- Job: the plate between a robot arm's foot and the deck of its cart.
- Datum: J1's axis. The foot is 300 mm square with 25 mm corners; the deck's machined seat is 314 mm square.
- Four M16 bolts on a 250 mm square pass from the foot into threads in the deck.
- Two 10 mm dowels at 138 mm to each side are pressed into the deck and stand 30 mm out of it. The foot takes up their last 10 mm and is located by them.
- A lid 236 mm across closes the foot from below. It must drop out through the deck, which has a 240 mm opening.
- Tilt in a braked stop 1,950 N m; torque about the axis up to 2,000 N m.
- The foot must seat flat and stay tight.
- 300 a year.

Flatness matters most, because a twisted seat would strain the foot when its bolts are drawn up. The laser cuts the outline and the middle from 22 mm S235 plate, and the holes are drilled in a jig. Only then are both faces ground, down to 20 mm, so neither needs milling. A plate ground first could warp when the middle is cut out, and burrs would keep it off its seat.

The dowels fix the thickness: 30 mm stand out and the foot takes 10, which leaves 20 mm. Their holes here are 10.2 mm. The dowels locate the foot directly on the deck, and a tight fit in the plate between would only fight them.

At 310 mm square the plate shows 5 mm round the foot and stays inside the deck's seat. The 240 mm opening lets the lid through and matches the deck's.

The worst stop tilts the foot along a diagonal, where one bolt takes 1,950 / (0.25 x √2) = 5.5 kN, which is little for M16. Both seats are masked when the plate is painted, since paint under the bolts would creep and loosen them.

CAD program (OpenSCAD, mm):

```openscad
// Arm mount.

$fn = 96;

M16_CLEAR = 17.5;
FOOT_CORNER = 25;
FOOT_BOLTS = 250;  // square of the four M16
FOOT_DOWELS = [[-138, 0], [138, 0]];
DOWEL_HOLE = 10.2;
MOUNT = 310;
MOUNT_PLATE_T = 20;
SERVICE_HOLE = 240;  // in mount and deck: the lid under the foot comes off, and the plugs and board of J1 are reached, from inside the cart

function corners(x, y) = [[x, y], [-x, y], [-x, -y], [x, -y]];

module drill(d, spots) {
    for (spot = spots)
        translate(spot) circle(d = d);
}

module rounded_square(size, corner) {
    offset(r = corner) square(size - 2 * corner, center = true);
}

linear_extrude(height = MOUNT_PLATE_T)
    difference() {
        rounded_square(MOUNT, FOOT_CORNER);
        circle(d = SERVICE_HOLE, $fn = 360);
        drill(M16_CLEAR, corners(FOOT_BOLTS / 2, FOOT_BOLTS / 2));
        drill(DOWEL_HOLE, FOOT_DOWELS);
    }
```
